Wafers of 50.8 mm diameter and 0.3 mm thickness, weighing about 1.4 g, hang face down against a flat steel plate while vapour coats them from below, and small spring clips must keep them there without hiding much of the surface. Each clip sits at an M2 screw in the plate, 30 mm from the wafer's centre and so 4.6 mm outside its edge, under a nut 4 mm across flats that is tightened toward the plate; the user must be able to turn the clip to suit other samples, and to change it without taking the screw out. The plate turns at 20 rpm at up to 300 °C in high vacuum, a shutter passes 14.8 mm below its face, and five clips a machine make 60 a year.

Little of the film may be shaded, so the clip is a hairpin of 0.5 mm wire rather than a strip. It is bent from 301 spring steel. Such springs are commonly used to about 250 °C; at 300 °C the clip slowly loses some of its force, so it needs force to spare.

The legs leave 2.3 mm between them for the M2 screw and are 3.3 mm wide overall, so a 4 mm nut bears on both. They are open at the back: with the nut slackened, the clip slides off past the screw or swivels round it. They lie flat for 5.6 mm at the nut.

From there the legs arch about 1.3 mm clear of the plate and come down to a closed loop 15 mm from the screw. At the wafer's edge the wire is already 0.5 mm up, so it passes over 0.3 mm of wafer. The smooth loop is what touches.

Lifting two legs 13 mm long by 0.3 mm takes about 0.5 N, against a weight of 0.014 N. The arch is bent further closed than it sits, which adds to this. If the heat took half of the 0.5 N, the 0.25 N left would still be about 18 times the weight. A clip that has gone slack is bent closed again or changed.

CAD program (CadQuery, mm):

```python
"""Sample clip. The screw's axis is z and the plate's face is z = 0; z points away from the plate, which is downward in the machine."""

import cadquery as cq

HAIRPIN_WIRE = 0.5
HAIRPIN_R = 1.4
HAIRPIN_FOOT = 3
HAIRPIN_CREST = (7, 1.4)
HAIRPIN_L = 15


def bent(path, d):
    """Rod along a path."""
    section = cq.Workplane(cq.Plane(path.startPoint(), normal=path.tangentAt(0)))
    return section.circle(d / 2).sweep(path)


def hairpin_path():
    """Both legs lie flat under the nut, arch up, and bring the loop down on the plate."""
    lift, side = cq.Vector(0, 0, HAIRPIN_WIRE / 2), cq.Vector(0, HAIRPIN_R, 0)
    crest = cq.Vector(HAIRPIN_CREST[0], 0, HAIRPIN_CREST[1]) + lift
    toe = cq.Vector(HAIRPIN_L, 0, 0) + lift
    leg = [
        cq.Vector(-HAIRPIN_FOOT, 0, 0) + lift,
        cq.Vector(HAIRPIN_FOOT, 0, 0) + lift,
        crest,
        toe + (crest - toe).normalized() * HAIRPIN_R,
    ]
    out = cq.Wire.makePolygon([p - side for p in leg]).fillet(2.5)
    loop = cq.Edge.makeThreePointArc(leg[-1] - side, toe, leg[-1] + side)
    back = cq.Wire.makePolygon([p + side for p in leg[::-1]]).fillet(2.5)
    return cq.Wire.assembleEdges([*out.Edges(), loop, *back.Edges()])


def make_sample_clip():
    return bent(hairpin_path(), HAIRPIN_WIRE)


result = make_sample_clip()
```
